When a small camera quadcopter lands on its back, this piece must keep the ground off the camera and its antenna. It also closes the camera's pocket from above.

Take y = 0 at the floor of the two sockets it plugs into, with y up the hoop's plane, which leans back 10°. The sockets are 24.5 mm apart between centres, 2.6 mm wide and 3.3 mm deep. Front to back they reach from 1.1 mm ahead of the plane to 2.3 mm behind it. A 1.5 mm hole pierces each 0.8 mm rear wall at y = 1.8. The camera is 20 mm wide, straddles the plane and has its top at y = 14.3; the antenna ends at y = 34.3.

The crown takes 3.2 N straight down. Keep the top below y = 46. The owner removes the hoop to reach the camera. Quantity: 300 a year.

A slim ring is strongest with its layers running round it, so I print it in PA12 powder, lying on a flat front face. The pegs are flush with that face and thicken only to the rear.

The ring's section is 1.9 × 2.6 mm. The uprights stand 24 mm apart, then the ring widens to 40 mm and closes about 39 mm up, 2.7 mm clear of the antenna. A crossbar at y = 14.6, 1.2 mm high and 1.8 mm thick, shuts the camera in with 0.3 mm to spare.

Each peg is 2.4 mm wide and 3.2 mm thick. That makes it a boss for a 4 mm screw through the 0.8 mm rear wall, so two screws free the hoop.

The lean turns 0.56 N of the 3.2 N across the plane. In a ring only 1.8 mm thick, over 35.6 mm and two uprights, that is 9.9 N·mm / 0.93 mm³ = 11 MPa each, with the edges rounded. With the ring's own bending I estimate 28 MPa before any sway, and buckling at about 4.5 N. So near to buckling, sway multiplies the lean's share by about 1 / (1 − 3.2 / 4.5) = 3.5, which makes 38 + 17 = 55 MPa. PA12 gives way at about 48 MPa.

So the ring is 2.6 mm thick, with the extra 0.8 mm all to the rear. That makes it three times as stiff against bending out of its plane and twice as stiff against twisting, which at least doubles the buckling load, to some 9 N, still to be tested. The lean then gives 9.9 N·mm / 1.99 mm³ = 5 MPa, which sway raises to 5 / (1 − 3.2 / 9) = 8 MPa. The ring's own bending falls to 17 × 1.8 / 2.6 = 12 MPa, so the sum is about 20 MPa.

CAD program (FreeCAD, mm):

```python
"""Roll hoop."""

import math
import FreeCAD as App
import Part
from FreeCAD import Vector

CAMERA_H = 14
LEAD_IN = 0.3
WALL = 0.8
PLAY = 0.3  # in a plain sintered opening
SCREW_D = 1.2
HOOP_SCREW_L = 4
PILOT_D = 1
POCKET_H = CAMERA_H + PLAY
FLOOR_AT = 1.6
BLOCK_H = 4.6
SOCKET_DEPTH, HOOP_SCREW_AT = 3.3, 3.1
HOOP_W, HOOP_T, HOOP_EDGE_R = 1.9, 2.6, 0.4  # a thinner ring would sway and buckle
HOOP_SPAN, HOOP_UPRIGHT = 24, 9.3
HOOP_NECK_R, HOOP_SPLAY, HOOP_FLANK = 9, 40, 4.3
HOOP_SIDE_R, HOOP_CROWN_ANGLE = 10.2, 35
BAR_H, BAR_T, BAR_BLEND = 1.2, 1.8, 0.8
FRONT = BAR_T / 2  # the flat face that ring, bar and pegs share
PEG_AT = BLOCK_H - SOCKET_DEPTH
BAR_AT = FLOOR_AT + POCKET_H - PEG_AT
PEG_W = 2 * SCREW_D
PEG_T = HOOP_SCREW_L - WALL
PEG_SPAN, PEG_BACK = HOOP_SPAN - HOOP_W + PEG_W, FRONT - PEG_T


def polar(radius, angle):
    angle = math.radians(angle)
    return Vector(radius * math.cos(angle), radius * math.sin(angle), 0)


def arc(centre, radius, start, end):
    points = [centre + polar(radius, angle) for angle in (start, (start + end) / 2, end)]
    return Part.Arc(*points).toShape()


def prism(right, top, bottom):
    left = [edge.mirror(Vector(0, 0, 0), Vector(1, 0, 0)) for edge in reversed(right)]
    wire = Part.Wire(right + [top] + left + [bottom])
    return Part.Face(wire).extrude(Vector(0, 0, -HOOP_T))


# Centres of the ring's arcs
half_w = HOOP_W / 2
crown_from = 90 - HOOP_CROWN_ANGLE
neck = Vector(HOOP_SPAN / 2 + HOOP_NECK_R, HOOP_UPRIGHT, FRONT)
side = neck + polar(HOOP_NECK_R + HOOP_SIDE_R, 180 - HOOP_SPLAY) + polar(HOOP_FLANK, 90 - HOOP_SPLAY)
side_to_crown = side.x / math.cos(math.radians(crown_from))
crown = side - polar(side_to_crown, crown_from)
crown_r = HOOP_SIDE_R + side_to_crown

# The bar shuts the camera in from above
neck_in_r = HOOP_NECK_R + half_w
blend_r = neck_in_r + BAR_BLEND
low_angle = math.degrees(math.asin((BAR_AT - BAR_BLEND - neck.y) / blend_r))
low_blend = neck + polar(blend_r, 180 - low_angle)
top_y = BAR_AT + BAR_H + BAR_BLEND
splay = math.radians(HOOP_SPLAY)
top_x = neck.x - (blend_r - (top_y - neck.y) * math.sin(splay)) / math.cos(splay)
top_blend = Vector(top_x, top_y, FRONT)

x_in, x_out = HOOP_SPAN / 2 - half_w, HOOP_SPAN / 2 + half_w
outline = prism(
    [
        arc(low_blend, BAR_BLEND, 90, -low_angle),
        arc(neck, neck_in_r, 180 - low_angle, 180),
        Part.makeLine(Vector(x_in, HOOP_UPRIGHT, FRONT), Vector(x_in, 0, FRONT)),
        Part.makeLine(Vector(x_in, 0, FRONT), Vector(x_out, 0, FRONT)),
        Part.makeLine(Vector(x_out, 0, FRONT), Vector(x_out, HOOP_UPRIGHT, FRONT)),
        arc(neck, HOOP_NECK_R - half_w, 180, 180 - HOOP_SPLAY),
        Part.makeLine(neck + polar(HOOP_NECK_R - half_w, 180 - HOOP_SPLAY), side + polar(HOOP_SIDE_R + half_w, -HOOP_SPLAY)),
        arc(side, HOOP_SIDE_R + half_w, -HOOP_SPLAY, crown_from),
    ],
    arc(crown, crown_r + half_w, crown_from, 180 - crown_from),
    Part.makeLine(Vector(-low_blend.x, BAR_AT, FRONT), Vector(low_blend.x, BAR_AT, FRONT)),
)
window = prism(
    [
        arc(top_blend, BAR_BLEND, -90, -HOOP_SPLAY),
        Part.makeLine(top_blend + polar(BAR_BLEND, -HOOP_SPLAY), side + polar(HOOP_SIDE_R - half_w, -HOOP_SPLAY)),
        arc(side, HOOP_SIDE_R - half_w, -HOOP_SPLAY, crown_from),
    ],
    arc(crown, crown_r - half_w, crown_from, 180 - crown_from),
    Part.makeLine(Vector(-top_x, BAR_AT + BAR_H, FRONT), Vector(top_x, BAR_AT + BAR_H, FRONT)),
)
hoop = outline.cut(window)
rims = [
    edge for edge in hoop.Edges
    if abs(edge.CenterOfMass.z - FRONT + HOOP_T / 2) > HOOP_T / 3 and edge.CenterOfMass.y > LEAD_IN
]
hoop = hoop.makeFillet(HOOP_EDGE_R, rims)

# Between the uprights, the bar is thinner than the ring
hoop = hoop.cut(Part.makeBox(
    HOOP_SPAN - HOOP_W, 2 * BAR_H, HOOP_T,
    Vector(-x_in, BAR_AT - BAR_H / 2, FRONT - BAR_T - HOOP_T),
))

# Each peg is a boss for a screw from behind
peg_xs = (-PEG_SPAN / 2, PEG_SPAN / 2)
pegs = [Part.makeBox(PEG_W, SOCKET_DEPTH, PEG_T, Vector(x - PEG_W / 2, 0, PEG_BACK)) for x in peg_xs]
hoop = hoop.multiFuse(pegs).removeSplitter()
hoop = hoop.makeChamfer(LEAD_IN, [edge for edge in hoop.Edges if edge.CenterOfMass.y < 0.001])
for x in peg_xs:
    hoop = hoop.cut(Part.makeCylinder(PILOT_D / 2, PEG_T, Vector(x, HOOP_SCREW_AT - PEG_AT, PEG_BACK)))

result = hoop
Part.show(result)
```
